A small wet gearbox turns the intake paddle of a pool robot. Its open side needs closing, and whatever closes it also carries the drive unit.

Origin: the paddle's axis in the plane of the gearbox's mouth; y up, z outward, in mm. The mouth is a slot 41.6 wide with round ends centred at y 0 and y 30.15; outside, the case is about 45 wide. Pilots for two 2.9 screws are at (±29, 30.15).

The drive unit comes from outside, with its shaft at y 30.15. Its nose is 20.7 across at the mounting face and 4.5 long. Round it are three pilots for 2.9 screws on a radius of 14.5, one straight up, the others 120 degrees apart. Their screws go in from the gear side.

The gears must stay within 0.12 of their 30.15 centres. Peak tooth force is 23 N, motor torque 0.28 N m. Water gets in and must leave again. 20,000 a year.

What matters most is the distance between the gears, since this part links the case to the motor. Screws in clearance holes cannot set it, so both neighbours are piloted. A hollow spigot 2 mm deep enters the case's mouth, and a round hole takes the drive's nose. Each has 0.05 mm of play all round, so together they could shift the centres by 0.1. Moulding adds about 0.05 over 30 mm of ASA, which would make 0.15 and miss the 0.12 limit by 0.03. So there are crush ribs, three in the round hole and four on the spigot's round ends; they take up the play and leave only the moulding's 0.05. They are 0.15 mm high, because the neighbours' draft widens the play to 0.08 in places, where a rib of 0.1 would bite only 0.02.

The body is a flat 3 mm plate that follows the case's outline, with two rounded wings for the screws at ±29. Three more holes, on the 14.5 mm radius, hold the drive; at 0.28 N m each of its screws carries about 6 N sideways. The spigot's edge is chamfered by 0.4 mm so that it finds the mouth, and its ribs rise toward the plate, so that they bite only in the last millimetre.

I do not try to keep water out. A 3.2 mm square hole 19.2 mm below the paddle's axis lets it run off. It passes through the spigot's wall as well, so that its lower edge is level with the mouth's floor; a round hole inside the spigot, 17 mm below the axis, would leave the last 2.2 mm in the case. ASA suits the chlorinated water, and the flat shape moulds without slides.

The model, in FreeCAD:

```python
"""Gear cover. Closes the gearbox's case and carries the drive unit, here called the pod. x and y are the brief's; the plane of the case's mouth is at z = 33.5, not 0."""

import math
import FreeCAD as App
import Part
from FreeCAD import Vector

RIB_DRAFT = 0.6
CLEAR = 3.2
MOUNT_R, MOUNT_ANGLES, NOSE_D, NOSE_Z = 14.5, (90, 210, 330), 20.6, 4.5
MODULE = 1
GEAR_TEETH = 36
PINION_TEETH = 24
GEAR_ALLOWANCE, PILOT_PLAY = 0.15, 0.05  # cover and pod are each piloted with this play, which crush ribs take up; the tips keep over 0.2 of room
CRUSH_H, CRUSH_R = 0.15, 0.5  # height of the crush ribs, and the radius of their backs
GEAR_CENTRES = MODULE * (GEAR_TEETH + PINION_TEETH) / 2 + GEAR_ALLOWANCE
CASE_R, CASE_WALL, CHEEK_Z, CASE_DEPTH, COVER_T, COVER_SCREW = 23, 2.4, 12, 33.5, 3, 29
BOTH = (1, -1)


def slope(angle):
    return math.tan(math.radians(angle))


def polar(radius, angle):
    return radius * math.cos(math.radians(angle)), radius * math.sin(math.radians(angle))


def plan(w, l, z=0, at=(0, 0)):
    """A level oblong."""
    r = min(w, l) / 2
    along = Vector(0, 1, 0) if l > w else Vector(1, 0, 0)
    across = Vector(-along.y, along.x, 0)
    centre = Vector(at[0], at[1], z)
    reach = along * (max(w, l) / 2 - r)
    start, end = centre - reach, centre + reach
    a, b = start - across * r, end - across * r
    c, d = end + across * r, start + across * r
    edges = [
        Part.LineSegment(a, b).toShape(),
        Part.Arc(b, end + along * r, c).toShape(),
        Part.LineSegment(c, d).toShape(),
        Part.Arc(d, start - along * r, a).toShape(),
    ]
    return Part.Face(Part.Wire(edges))


def mount_places():
    return [polar(MOUNT_R, a) for a in MOUNT_ANGLES]


def case_plan(inset, z, span=GEAR_CENTRES):
    return plan(2 * (CASE_R - inset), 2 * (CASE_R - inset) + span, z, (0, span / 2))


def cover_screws():
    return [(s * COVER_SCREW, GEAR_CENTRES) for s in BOTH]


up = Vector(0, 0, COVER_T)
down = Vector(0, 0, -2)

cover = case_plan(0, CASE_DEPTH).extrude(up)
cover = cover.fuse(plan(2 * COVER_SCREW + 9, 9, CASE_DEPTH, (0, GEAR_CENTRES)).extrude(up))

spigot = CASE_WALL - (CASE_DEPTH - 2 - CHEEK_Z - CASE_WALL) * slope(RIB_DRAFT) + PILOT_PLAY
rim = case_plan(spigot, CASE_DEPTH).extrude(down)
rim = rim.makeChamfer(0.4, [e for e in rim.Edges if e.BoundBox.ZMax < CASE_DEPTH - 1.9])
cover = cover.fuse(rim).removeSplitter()

rib_x, rib_y = polar(CASE_R - spigot - CRUSH_R, 45)
ribs = [
    Part.makeCone(CRUSH_R - 0.05, CRUSH_R + CRUSH_H, 1.6, Vector(s * rib_x, y, CASE_DEPTH - 1.6))
    for s in BOTH
    for y in (-rib_y, GEAR_CENTRES + rib_y)
]  # crush ribs, which rise from behind the chamfer
cover = cover.fuse(ribs).removeSplitter()
cover = cover.cut(case_plan(CASE_WALL + 1.6, CASE_DEPTH).extrude(down))

nose = NOSE_D / 2 + NOSE_Z * slope(RIB_DRAFT) + PILOT_PLAY
pod = Vector(0, GEAR_CENTRES, CASE_DEPTH)
cover = cover.cut(Part.makeCylinder(nose, COVER_T, pod))  # pilot of the pod's nose
nose_rib = Part.makeCylinder(CRUSH_R, COVER_T, pod + Vector(nose - CRUSH_H + CRUSH_R, 0, 0))
nose_ribs = [nose_rib.rotated(pod, Vector(0, 0, 1), a) for a in MOUNT_ANGLES]
cover = cover.fuse(nose_ribs).removeSplitter()  # its crush ribs

floor = CASE_WALL - CASE_R - (CASE_DEPTH - CHEEK_Z - CASE_WALL) * slope(RIB_DRAFT)  # of the case's mouth
cover = cover.cut(Part.makeBox(CLEAR, CLEAR, COVER_T + 2, Vector(-CLEAR / 2, floor, CASE_DEPTH - 2)))  # drain, square so that it leaves no feather edge on the spigot

screws = [*cover_screws(), *[(x, y + GEAR_CENTRES) for x, y in mount_places()]]
cover = cover.cut([Part.makeCylinder(CLEAR / 2, COVER_T, Vector(x, y, CASE_DEPTH)) for x, y in screws])

result = cover.removeSplitter()
Part.show(result)
```
